Four status icons on a water purifier's display are each lit from behind by one small lamp. This piece brings the lamp's light up to the icon and spreads it evenly.

- Datum: the back of the printed film, z = 0. The film closes the front and must lie flat.
- Lit area: 8 x 8 mm.
- Lamp board: front face at z = −15, lamps less than 1 mm tall.
- Carrier plate: from z = 0 to −2.5, with a sleeve behind it round each light. Its openings are cut to suit this piece, which is put in from the front.
- Icons are 22.5 mm apart.
- No load; indoor temperatures.
- 80,000 a year, four per unit.

A flat head fills the icon and a narrower stem reaches down to the lamp. The step between them stops the piece from falling through, and the film shuts it in, so it needs no glue or clip.

The head is 8 x 8 mm and 1.3 mm thick. Its top lies at z = −0.2, which keeps it off the film. The stem, 3.8 x 6 mm at the head, ends at z = −14, so it clears the board by 1 mm and the lamp fits beneath it.

Polycarbonate in a milky grade passes the light and scatters it across the icon. It is injection moulded with a straight pull; the stem tapers by 0.6° a side towards its end, which frees it from the mould and guides it into the sleeve.

The model, in OpenSCAD:

```openscad
// Icon lens.

$fn = 96;

WALL = 2.5;
DRAFT = 0.6;
BAR = [4, 27];
ICON = [8, 8];
GUIDE_HEAD = 1.5;
WELL_H = 11.5;
eps = 0.01;

size = ICON;
play = 0;

w = size[0];
h = size[1];

// A drafted block below z = 0, with these sizes at its root.
// It reaches eps above its root to overlap the body that it hangs from.
module rib(length, width, depth, r) {
    hull()
        for (x = [-1, 1], y = [-1, 1])
            translate([x * (length / 2 - r), y * (width / 2 - r), -depth])
                cylinder(
                    h = depth + eps,
                    r1 = r - depth * tan(DRAFT),
                    r2 = r + eps * tan(DRAFT)
                );
}

module guide() {
    r = BAR[0] / 2 - 0.05 + play;
    translate([0, 0, -GUIDE_HEAD])
        linear_extrude(GUIDE_HEAD - 0.2 + 2 * play)
            offset(r = r)
                square([w + 2 * play - 2 * r, h + 2 * play - 2 * r], center = true);
}

module stem() {
    translate([0, 0, -GUIDE_HEAD])
        rib(min(w, 5) - 1.2 + 2 * play, h - 2 + 2 * play, WALL + WELL_H - GUIDE_HEAD, 1);
}

union() {
    guide();
    stem();
}
```
